A camera fork turns endlessly on this shaft, at 39 degrees/s and up to 0.75 N m, with its wires through the middle. 300 a year.

Positions run rearward from the fork's back face:
- Fork: 14 mm bore, four M3 threads evenly on a 34 circle, an O-ring of 20 bore in its face.
- Housing recess 46 across, its floor at 4.5.
- Elastic ring seal for a 22 mm shaft, centred at 7.2, 2.8 wide; the housing brings it on from the rear.
- Two bearings, 20 bore, at 10 to 17 and 20 to 27.
- Gear, 16 bore, 27 to 35, with a 3 mm key. Bearings and gear must come off rearward.
- Magnet ring, 11 bore, 4 long, from 37.5.
- Slip-ring rotor, 7.95 across, entering from behind, with driving lugs 2 wide and 2 deep at 40.

Water at 10 m stands before the seal, nitrogen behind it. A push on the camera puts 200 N sideways, 74 ahead of the fork's back face.

Everything slides on from the rear, so the shaft steps down from flange to tail: 44, 22, 20, 16 and 11 mm. I turn it from 316 stainless, which resists sewage at the seal. At 39 degrees/s, under 7 rpm, the seal track can stay unhardened. Track and bearing seats are ground in one holding, so the seal runs true.

The flange is 4 mm thick and clears the recess floor by 0.5 mm. Its M3 screws are countersunk to stay inside that gap, and a short pilot centres it in the fork. Between bearing seat and track a ramp spreads the seal without cutting it.

The push gives 200 x 87.5 mm = 17.5 N m at the front bearing. With an 8 mm bore in 20 mm that is 23 MPa.

A keyway drives from the gear, and a circlip groove behind it keeps the gear on. The tail ends at 42 mm, with a slot 2.2 mm wide and 2.1 mm deep for the slip ring's lugs.

The part in build123d (millimetres):

```python
"""Roll spindle."""

import math
from build123d import *

X, Y, Z = Vector(1, 0, 0), Vector(0, 1, 0), Vector(0, 0, 1)


def ring_of(d, count, start=45):
    return [(d / 2 * math.cos(a := math.radians(start + 360 * k / count)), d / 2 * math.sin(a)) for k in range(count)]


CLEAR = {2: 2.4, 2.5: 2.9, 3: 3.4, 4: 4.5, 5: 5.5, 6: 7}
FIT = 0.05  # off a shaft that slips or runs
TIGHT = 0.01  # onto a shaft under a ball bearing, k5 to m5; the outer rings slip into H7 bores
PLAY = 0.1  # end float
LEAD = 0.5  # lead-in chamfer
WIRE_BORE = 8
HEAD_GEAR_LONG = 8
ROLL_BEARING = (20, 32, 7)  # 6804
ROLL_TRACK = 22
SPINDLE_PILOT = 14
SPINDLE_FLANGE = 4
SPINDLE_SCREWS = ring_of(34, 4)
ROLL_SEAT, ROLL_SPACER = 10, 3
ROLL_GEAR_AT = ROLL_SEAT + 2 * ROLL_BEARING[2] + ROLL_SPACER
ROLL_GEAR_BORE, ROLL_KEY, ROLL_KEY_LONG = 16, 3, 6
ROLL_MAGNET, ROLL_MAGNET_AT = (11, 15, 4), 37.5  # gear, bearings and housing come off over it
DOG = (2, 2)  # width and depth at which the slip ring's rotor is driven by the spindle's slot
ROLL_CLIP_AT = ROLL_GEAR_AT + HEAD_GEAR_LONG


def seat(point, out, x=None):
    """The place of something whose z axis points out of a face."""
    return Plane(origin=point, z_dir=out, x_dir=x or (Y if abs(out.X) > 0.9 else X)).location


def at_z(z, points, y0=0):
    return [(x, y0 + y, z) for x, y in points]


def broken(corners):
    """The points of a polygon; a third number chamfers that corner."""
    points = []
    for k, (u, v, *size) in enumerate(corners):
        if not size:
            points.append((u, v))
            continue
        for other in (corners[k - 1], corners[(k + 1) % len(corners)]):
            far = math.dist((u, v), other[:2])
            points.append((u + (other[0] - u) * size[0] / far, v + (other[1] - v) * size[0] / far))
    return points


def half_section(profile):
    """Radii and heights of a turned profile of (diameter, z) or (diameter, z, chamfer)."""
    return broken([(d / 2, *rest) for d, *rest in profile])


def section_of(profile):
    return Face(Wire.make_polygon([(r, 0, z) for r, z in half_section(profile)]))


def turn(profile, mode=Mode.ADD):
    revolve(section_of(profile), Axis.Z, mode=mode)


def holes(points, out, steps):
    """Holes under points on a face that looks along out; steps are (diameter, depth) down the wall."""
    cutter = Solid.revolve(section_of([(0, -steps[0][1]), *[(d, -depth) for d, depth in steps], (0, -steps[-1][1])]), 360, Axis.Z)
    with Locations(*[seat(point, out) for point in points]):
        add(cutter, mode=Mode.SUBTRACT)


def countersunk(points, out, size, depth):
    head = 2.24 * size  # ISO 10642
    holes(points, out, [(head, 0), (CLEAR[size], (head - CLEAR[size]) / 2), (CLEAR[size], depth)])


def key_floor(d, key):
    return d / 2 - 0.6 * key


def key_seat(d, key, long, z):
    """A DIN 6885 keyway in a shaft, toward +x."""
    with BuildSketch(Plane.YZ.offset(key_floor(d, key))) as slot:
        with Locations((0, z)):
            SlotOverall(long, key, rotation=90)
    extrude(slot.sketch, 2 * key, mode=Mode.SUBTRACT)


SPINDLE_END, SPINDLE_SEAT = ROLL_MAGNET_AT + 4.5, ROLL_BEARING[0] + TIGHT
SPINDLE = [(WIRE_BORE, -3, LEAD), (SPINDLE_PILOT - FIT, -3, LEAD), (SPINDLE_PILOT - FIT, 0), (44, 0), (44, SPINDLE_FLANGE, LEAD), (ROLL_TRACK, SPINDLE_FLANGE),
           (ROLL_TRACK, ROLL_SEAT - 1), (ROLL_TRACK - 0.6, ROLL_SEAT),  # a ramp for the seal
           (SPINDLE_SEAT, ROLL_SEAT), (SPINDLE_SEAT, ROLL_GEAR_AT - PLAY, LEAD), (ROLL_GEAR_BORE - FIT, ROLL_GEAR_AT - PLAY),
           (ROLL_GEAR_BORE - FIT, ROLL_CLIP_AT), (15.2, ROLL_CLIP_AT), (15.2, ROLL_CLIP_AT + 1.1), (ROLL_GEAR_BORE - FIT, ROLL_CLIP_AT + 1.1),  # DIN 471 groove
           (ROLL_GEAR_BORE - FIT, ROLL_MAGNET_AT, 0.3), (ROLL_MAGNET[0] - FIT, ROLL_MAGNET_AT), (ROLL_MAGNET[0] - FIT, SPINDLE_END, 0.3), (WIRE_BORE, SPINDLE_END, 0.3)]

with BuildPart() as spindle:
    turn(SPINDLE)
    key_seat(ROLL_GEAR_BORE, ROLL_KEY, ROLL_KEY_LONG, ROLL_GEAR_AT + HEAD_GEAR_LONG / 2)
    countersunk(at_z(SPINDLE_FLANGE, SPINDLE_SCREWS), Z, 3, SPINDLE_FLANGE)
    with Locations((0, 0, SPINDLE_END)):
        Box(DOG[0] + 2 * PLAY, ROLL_MAGNET[1], 2 * (DOG[1] + PLAY), mode=Mode.SUBTRACT)

result = spindle.part
```
